A robot hand's finger is closed and opened by two 0.6 mm aramid tendons, and we need the little drum that winds them on a micro servo giving 0.44 N m, 300 a year. The servo's output is 4.8 mm round with two flats 3.2 mm apart over its last 3 mm, and has an M2 thread in its end; the tendons leave on opposite sides, 7 mm from the axis and 0.5 mm below that end, and travel about 9.5 mm. One tendon of the drum behind crosses over this one, 3.6 mm from the axis and with its underside 2.2 mm above the output's end. The next drum's axis is 18 mm away, so stay within 17 mm of diameter, and the tendons must be easy to pull taut and fix from above once the hand is built.

The small output decides the material. With 0.44 N m on flats 3.6 mm wide, gripped 2.8 mm deep, the edge pressure is 440 / (0.667 x 1.79² x 2.8) = 74 MPa. Nylon would round out under that; 6061 aluminium bears it easily.

The drum is turned from bar and parted off, then the slot and holes are milled. The groove's floor is 13.4 mm across, so a 0.6 mm tendon runs at 7 mm radius and pulls with 0.44 / 0.007 = 63 N. Flanges of 16 mm keep it in the groove and clear of the next drum.

A 3.25 mm slot from below takes the flats, and 1.4 mm of metal above it is clamped by the M2 screw. Two 1.5 mm holes break into the groove. Each tendon comes up through one, is pulled taut and is clamped under the screw's washer, so no knot has to be set to length. The crossing tendon sets the height of the top face. With 1.8 mm of metal above the slot this face would lie only 2.2 - 1.8 = 0.4 mm under it, and the 0.6 mm tendons that lie on the face would rub against it and fray. With 1.4 mm there are 2.2 - 1.4 - 0.6 = 0.2 mm of air between the tendons. Tumbling smooths the edges that could cut the fibres.

CAD program (CadQuery, mm):

```python
"""Spool. z = 0 lies 2 mm below the end of the servo's output, which bears on SPOOL_SEAT."""

import cadquery as cq

SPOOL_R = 7
SPOOL_RIM = SPOOL_R + 1
SPOOL_LOW = -0.8
SPOOL_SEAT = 2
SPOOL_TOP = 3.4  # 0.8 under the tendon that crosses over, so the 0.6 tendons on this face pass below it

HORN_FLATS = 3.2
SPOOL_PROFILE = [(1.1, SPOOL_LOW), (SPOOL_RIM, SPOOL_LOW), (SPOOL_RIM, 0.1), (SPOOL_R - 0.3, 0.6), (SPOOL_R - 0.3, 2.4), (SPOOL_RIM, 2.9), (SPOOL_RIM, SPOOL_TOP), (1.1, SPOOL_TOP)]
SPOOL_SLOT = (7, HORN_FLATS + 0.05)  # it takes the servo's flats
SPOOL_HOLES = [(SPOOL_R - 0.5, 0), (0.5 - SPOOL_R, 0)]  # the tendons come up here, and are pulled taut and clamped under the screw's washer

spool = cq.Workplane("XZ").polyline(SPOOL_PROFILE).close().revolve(360, (0, 0), (0, 1))

slot = cq.Workplane("XY", origin=(0, 0, SPOOL_LOW)).slot2D(*SPOOL_SLOT, angle=90).extrude(SPOOL_SEAT - SPOOL_LOW)
holes = cq.Workplane("XY", origin=(0, 0, SPOOL_LOW)).pushPoints(SPOOL_HOLES).circle(1.5 / 2).extrude(SPOOL_TOP - SPOOL_LOW)

result = spool.cut(slot).cut(holes)
```
